A crank roller moves the wheel frame of a pallet shuttle up and down by 40 mm, and this part, fixed to the frame, is what the roller pushes on. The roller is 35 mm in diameter and 18 mm wide, and its axis circles at a radius of 20 mm about the part's centre at mid-stroke, while guides let the frame move only vertically; it presses with up to 7.3 kN. About the same centre the 12 mm frame plate has an opening of 83 x 39 mm, four M6 threads at 96 x 44 mm and two 6 mm dowel holes at 50 mm to either side; 14 mm of depth are free in front of it, over an area of 128 x 88 mm, and 800 are needed a year for stores at -25 °C.

The roller's sideways motion must stay free while its vertical motion is passed on, which calls for a level slot. It is 35.1 mm high, 0.1 mm more than the roller, and 79 mm long, so 2 mm remain at each end of the sweep.

The track is 11 mm wide after its 1 mm lead-in. Contact pressure is 0.418 x √(7,300 x 210,000 / (17.5 x 11)) = 1,180 MPa, too much for soft steel. So the part is 16MnCr5, laser-cut outside and milled, with the track case-hardened and ground.

Four M6 screws at 9 kN each hold 4 x 9 x 0.15 = 5.4 kN by friction, less than the load, so two dowels share it. The ends stay soft for them, and the second hole is reamed together with the frame's. The plate is 116 x 64 x 12 mm, with counterbores that sink the screw heads.

CAD program (build123d, mm):

```python
"""Slot plate, lying flat: y points up in use, and z = 0 bears on the frame."""

from build123d import *

THROW = 20  # of the crank: the frame has a stroke of 40
LEAD_IN = 1
CLEARANCE = {3: 3.4, 4: 4.5, 5: 5.5, 6: 6.6, 8: 9, 10: 11}
COUNTERBORE = {5: (10, 5.5), 6: (11, 6.5)}
ROLLER_D = 35
DOWEL_D = 6
PLATE = 12
SLOT_PLATE_L, SLOT_PLATE_H, SLOT_SCREWS, SLOT_DOWELS = 116, 64, (96, 44), ((-50, 0), (50, 0))
SLOT_W, SLOT_L = ROLLER_D + 0.1, 2 * THROW + ROLLER_D + 4


def circles(holes):
    """A sketch of holes, given as {diameter: [(x, y), ...]}."""
    with BuildSketch() as pattern:
        for d, centres in holes.items():
            with Locations(*centres):
                Circle(d / 2)
    return pattern.sketch


def slot_plate_blank():
    with BuildSketch() as blank:
        RectangleRounded(SLOT_PLATE_L, SLOT_PLATE_H, 4)
    return blank.sketch


with BuildPart() as plate:
    with BuildSketch():
        add(slot_plate_blank())
        SlotOverall(SLOT_L, SLOT_W, mode=Mode.SUBTRACT)
        add(circles({DOWEL_D: SLOT_DOWELS}), mode=Mode.SUBTRACT)
    extrude(amount=PLATE)
    chamfer(plate.faces().sort_by(Axis.Z)[-1].inner_wires().sort_by(SortBy.LENGTH)[-1].edges(), LEAD_IN)
    with Locations(Pos(0, 0, PLATE)), GridLocations(*SLOT_SCREWS, 2, 2):
        CounterBoreHole(CLEARANCE[6] / 2, COUNTERBORE[6][0] / 2, COUNTERBORE[6][1])

result = plate.part
```
